The last gear before a toy truck's driven wheel must turn the wheel, yet let it slip when a child holds it. It runs loose on a 3 mm shaft. Heights are from the shaft's collar, on which it rests.

- Driven 3:1 by a 12-tooth pinion, module 0.5, 20 degrees, shift +0.3. Centres are 12 mm apart, and the pinion's teeth end at height 2.7 mm.
- A sprung ring presses on it with 13 to 15 N. The ring's face lies at 3.8 mm, with six teeth 0.7 mm high between radii of 3.1 and 4.7 mm, ramped at 30 degrees to the face.
- Slip comes at 0.075 N·m greased and 0.1 dry.
- The housing's radius is 9.9 mm.
- 100,000 a year.

A 12-tooth pinion and 3:1 ask for 36 teeth. A shift of -0.3 balances the pinion's and keeps the centres at 12 mm. The tip circle comes to 18.8 mm, inside the housing.

The gear is 3 mm wide, so the pinion's end at 2.7 mm sets the working width. In a dry clutch the tooth force is 0.1 N·m / 9 mm = 11 N. At worst one tooth takes it all near its tip, 1.15 mm above a root 0.82 mm thick. Bending is about 6 x 11 x 1.15 / (2.7 x 0.82²) = 42 MPa, which moulded acetal bears, since it yields at some 65 MPa. But the roots are drawn with sharp corners, which raise the stress there: they need a radius of 0.15 mm before the mould is cut.

Six ramped teeth stand on the outer face and match the ring's. They are 0.7 mm high across a gap of 0.8 mm, so they seat on their flanks and never on their tips.

The bore is 3.15 mm, free on the shaft, with a small lead-in at each end. Spur teeth and face teeth both lie along the draw, so one moulding carries gear and half a clutch.

The part in build123d (millimetres):

```python
"""Output gear."""

import functools
import math
from build123d import *

MODULE, PRESSURE_ANGLE, SHIFT, BACKLASH = 0.5, 20, 0.3, 0.04
LARGE_TEETH = 36
GEAR_BORE = 3.15
OUTPUT_W = 3
CLUTCH_TEETH, CLUTCH_R0, CLUTCH_R1, CLUTCH_GAP, CLUTCH_FLANK = 6, 3.1, 4.7, 0.8, 60


def slope(degrees):
    return math.tan(math.radians(degrees))


def turned(profile, mode=Mode.ADD):
    """A body of revolution about z, from (r, z) points."""
    with BuildPart() as body:
        with BuildSketch(Plane.XZ):
            Polygon(*profile, align=None)
        revolve(axis=Axis.Z)
    add(body.part, mode=mode)


def tooth_thickness(teeth, shift, r):
    """The angle, in radians, that an involute tooth takes up at radius r."""
    alpha = math.radians(PRESSURE_ANGLE)
    pitch_r = MODULE * teeth / 2
    there = math.acos(min(pitch_r * math.cos(alpha) / r, 1))
    at_pitch = MODULE * (math.pi / 2 + 2 * shift * math.tan(alpha)) - BACKLASH
    return at_pitch / pitch_r + 2 * (math.tan(alpha) - alpha - math.tan(there) + there)


@functools.cache
def gear_outline(teeth, shift, tip_d=None, thin=0):
    """A spur gear with a tooth on +x. Pinions have their tips cut back to keep a land; wheels have theirs raised, to keep a tooth in mesh when the play is taken up."""
    pitch_r = MODULE * teeth / 2
    base, root = pitch_r * math.cos(math.radians(PRESSURE_ANGLE)), pitch_r + MODULE * (shift - 1.35)
    tip = tip_d / 2 if tip_d else pitch_r + MODULE * (shift + (0.9 if shift > 0 else 1.1))
    half = lambda r: (tooth_thickness(teeth, shift, r) - thin / pitch_r) / 2
    at = lambda r, angle: (r * math.cos(angle), r * math.sin(angle))
    step = 2 * math.pi / teeth
    with BuildSketch() as outline:
        with BuildLine():
            for k in range(teeth):
                flanks = [[at(r, k * step + way * half(r)) for r in (root, base, (base + tip) / 2, tip)] for way in (-1, 1)]
                for flank in flanks:
                    Line(*flank[:2])
                    ThreePointArc(*flank[1:])
                Line(flanks[0][-1], flanks[1][-1])
                Line(flanks[1][0], at(root, (k + 1) * step - half(root)))
        make_face()
    return outline.sketch


def gear_bore(z0, z1, d=GEAR_BORE, lead=0.15):
    turned([(0, z0), (d / 2 + lead, z0), (d / 2, z0 + lead), (d / 2, z1 - lead), (d / 2 + lead, z1), (0, z1)], Mode.SUBTRACT)


def face_teeth(count, sections):
    """Teeth that stand on a face, lofted through sections (radius, root z, root width, tip z, tip width)."""
    with BuildPart() as tooth:
        for r, root, root_w, tip, tip_w in sections:
            with BuildSketch(Plane.YZ.offset(r)):
                Polygon((-root_w / 2, root), (root_w / 2, root), (tip_w / 2, tip), (-tip_w / 2, tip), align=None)
        loft(ruled=True)
    with PolarLocations(0, count):
        add(tooth.part)


def clutch_teeth(z, way):
    """Ramped teeth on the face at z, which seat on their flanks."""
    high, ramp = CLUTCH_GAP - 0.1, 2 * slope(CLUTCH_FLANK)
    widths = [(r, 2 * r * slope(90 / CLUTCH_TEETH)) for r in (CLUTCH_R0, CLUTCH_R1)]
    face_teeth(CLUTCH_TEETH, [(r, z, w + ramp * CLUTCH_GAP / 2, z + way * high, w - ramp * (high - CLUTCH_GAP / 2)) for r, w in widths])


with BuildPart() as gear:
    extrude(gear_outline(LARGE_TEETH, -SHIFT), OUTPUT_W)
    clutch_teeth(OUTPUT_W, 1)
    gear_bore(0, OUTPUT_W)

result = gear.part
```
